- Stops the nut of a gate actuator from turning in its tube, and carries the magnet that trips the end switches.
- Datum: the nut's axis.
- Nut: acetal, 44.7 mm across, with a pocket 26 x 14.5 mm with round ends. The pocket's floor is 13.5 mm over the axis.
- Tube: anodised aluminium, with a lane 15 mm wide whose ceiling is 30 mm over the axis.
- Magnet: 6 mm across, 3 mm high, 6 mm ahead of the pocket's middle, as close under the ceiling as is safe.
- Load: 7.7 N m either way, while sliding at 15 mm/s.
- 20,000 a year, outdoors, -30 to +70 °C.

At about 25 mm from the axis, 7.7 N m press on the lane's side with 300 N. A moulded PA6 key takes that, slides on anodised aluminium and doesn't disturb the magnet.

The foot is 6 mm high and 0.08 mm larger than the pocket each way, so it presses in; a chamfer starts it. Above the foot the key tapers by half a degree and has 0.2 to 0.3 mm of room on each side of the lane.

It ends 29.4 mm over the axis, 0.6 mm under the ceiling. Since that gap is far less than the foot's height, the tube itself keeps the key in its pocket. The magnet lies flush with the top, and the ceiling shuts it in too.

Solid, the key would be 14.5 mm thick and sink. It is cored from below to 2.6 mm walls, with a second hollow in the top beside the magnet.

CAD program (CadQuery, mm):

```python
"""Guide key. Keeps the nut from turning and carries the magnet; the tube's web shuts both in. z = 0 is the top of its foot."""

import cadquery as cq

CHANNEL_Z, WEB_T = 31.6, 1.6  # top of the tube's web over the nut's axis, and its thickness; its underside is the lane's ceiling
KEY_AT, KEY_L, KEY_W, KEY_FLOOR, KEY_FOOT, KEY_WALL = 16, 26, 14.5, 13.5, 6, 2.6
MAGNET_D, MAGNET_H, MAGNET_AT = 6, 3, 22
KEY_TOP = CHANNEL_Z - WEB_T - 0.6


def key_hollow():
    return (
        cq.Workplane("XY", origin=(0, 0, -KEY_FOOT))
        .slot2D(KEY_L - 2 * KEY_WALL, KEY_W - 2 * KEY_WALL)
        .extrude(KEY_TOP - KEY_FLOOR - MAGNET_H - 2, taper=1)
    )


top, magnet = KEY_TOP - KEY_FLOOR - KEY_FOOT, MAGNET_AT - KEY_AT
outline = cq.Workplane("XY").slot2D(KEY_L + 0.08, KEY_W + 0.08)
key = (
    outline.extrude(-KEY_FOOT, combine=False)
    .faces("<Z")
    .edges()
    .chamfer(0.8)
    .union(cq.Workplane("XY").slot2D(KEY_L + 0.08, KEY_W + 0.08).extrude(top, taper=0.5))
    .cut(key_hollow())
    .copyWorkplane(cq.Workplane("XY", origin=(magnet, 0, top)))
    .circle(MAGNET_D / 2 + 0.1)
    .cutBlind(-MAGNET_H)
    .copyWorkplane(cq.Workplane("XY", origin=(-magnet + 1, 0, top)))
    .slot2D(11, KEY_W - 2 * KEY_WALL)
    .cutBlind(-KEY_WALL, taper=2)
)

result = key
```
